This is the side of a welded indoor switch cabinet, 1400 mm high without its plinth; one design serves left and right. "In" is measured from the wall's outer face, "deep" from the door's front face.

- The door's edge is flush with the wall and reaches 20 mm deep. Keep 3 mm behind it.
- Door gasket: 12 mm wide, 29 to 41 mm in, pressing on a flat face 6.7 mm deep.
- Hinge leaves, 100 mm high, are welded to a face 25.5 mm in, centred 165, 670 and 1175 mm above the lower end. The pin is 7.2 mm in and 7.2 mm deep.
- The door weighs about 12 kg, centred 293 mm from the pin.
- Roof and floor have the same edge profile and meet the wall at its ends.
- The back sheet's rear face is 448.8 mm deep; overall depth is 450 mm.
- Mass: 7 kg at most.
- 1,000 a year.

The front edge does two jobs at different depths, so it folds in two steps. The first face, 23 mm deep, clears the door's edge by 3 mm. The sheet then turns forward 25.5 mm in, which leaves a pocket for the hinges and a face to weld them to. The last fold is the seal face. It ends 42 mm in, and its bend takes up the first 2.4 mm, so it is flat from 27.9 mm and the whole gasket bears on it.

The sheet is 1.2 mm DC01. It measures 0.70 m² flat, so it weighs 6.6 kg; 1.5 mm would add 0.70 × 0.3 × 7.85 = 1.6 kg and break the limit. The door's pull on the top hinge is only 118 N × 293 / 1010 = 34 N.

A 20 mm rear flange takes the back sheet's spot welds. At both ends the flat faces of the folded edges are mitred to meet roof and floor, with a 0.14 mm gap across the seam for welding. At the bends, wall, roof and floor are cut back square. This leaves a 2.5 mm hole at each outer corner, front and rear, and a slot where the wall's step meets that of roof or floor. The slot is 1.8 mm wide at its narrowest, more than the sheet's thickness, and leads past the gasket. Holes and slots must be filled with weld, over a copper backing bar, before coating. All folds are straight, made on a long brake from the seal face inward. Powder coating follows welding.

The part in build123d (millimetres):

```python
"""Side wall. Origin: on its outer face, at mid-height and at the middle of the cabinet's depth; +x is in, +y is deep, +z is up."""

import math
from build123d import *

DEPTH = 450
HEIGHT = 1500
PLINTH_H = 100
FRONT_Y, REAR_Y = -DEPTH / 2, DEPTH / 2
BODY_H = HEIGHT - PLINTH_H
CORNER_GAP = 0.2  # between flanges that meet at a corner, along the edge; 0.14 across the mitre
DOOR_T, DOOR_RETURN = 1.2, 20
DOOR_GAP = 3
GASKET_SHUT = 5.5
SHELL = 1.2
FRAME_Y = FRONT_Y + DOOR_RETURN + DOOR_GAP
SEAL_Y = FRONT_Y + DOOR_T + GASKET_SHUT
STEP_IN, SEAL_IN, REAR_FLANGE = 25.5, 42, 20  # from the outer face
CUT = Mode.SUBTRACT


def folded(points, t, coat=0):
    """Section of sheet t thick along a middle line, each bend with an inside radius of t; a coat adds to both its faces."""
    spots = [Vector(*p) for p in points]
    ways = [(b - a).normalized() for a, b in zip(spots, spots[1:])]
    lefts = [Vector(-w.Y, w.X) for w in ways]
    sides = across(t + 2 * coat)
    edges = [Edge.make_line(*[p + n * side for side in sides]) for p, n in ((spots[0], lefts[0]), (spots[-1], lefts[-1]))]
    for side in sides:
        last = spots[0] + lefts[0] * side
        for corner, a, b, na, nb in zip(spots[1:], ways, ways[1:], lefts, lefts[1:]):
            radius = math.copysign(1.5 * t, a.cross(b).Z)
            centre = corner + (na + nb) * (radius / (1 + a.dot(b)))
            arc = [centre + n * (side - radius) for n in (na, (na + nb).normalized(), nb)]
            edges += [Edge.make_line(last, arc[0]), Edge.make_three_point_arc(*arc)]
            last = arc[2]
        edges.append(Edge.make_line(last, spots[-1] + lefts[-1] * side))
    return Face(Wire(edges))


def outline(points):
    return Face(Wire.make_polygon([Vector(*p) for p in points]))


def run(section, plane, length, mode=Mode.ADD):
    """Extrudes a section evenly to both sides of a plane."""
    extrude(plane.offset(-length / 2) * section, amount=length, dir=plane.z_dir, mode=mode)


def across(size):
    return -size / 2, size / 2


length = BODY_H

half, zone = SHELL / 2, 2 * SHELL
line = [(REAR_FLANGE, REAR_Y - half), (half, REAR_Y - half), (half, FRAME_Y + half),
        (STEP_IN + half, FRAME_Y + half), (STEP_IN + half, SEAL_Y + half), (SEAL_IN, SEAL_Y + half)]
mitre = [(0, zone), (zone, zone), (STEP_IN - SHELL, STEP_IN - SHELL), (STEP_IN - SHELL, STEP_IN + zone),
         (STEP_IN + zone, STEP_IN + zone), (SEAL_IN, SEAL_IN), (SEAL_IN, -1), (0, -1)]
with BuildPart() as panel:
    run(folded(line, SHELL), Plane.XY, length)
    for s in (-1, 1):
        notch = outline([(u, s * (length / 2 - w - CORNER_GAP / 2)) for u, w in mitre])
        for y0, y1 in ((SEAL_Y, FRAME_Y + zone), (REAR_Y - zone, REAR_Y)):
            run(notch, Plane.XZ.offset(-(y0 + y1) / 2), y1 - y0, CUT)

result = panel.part
```
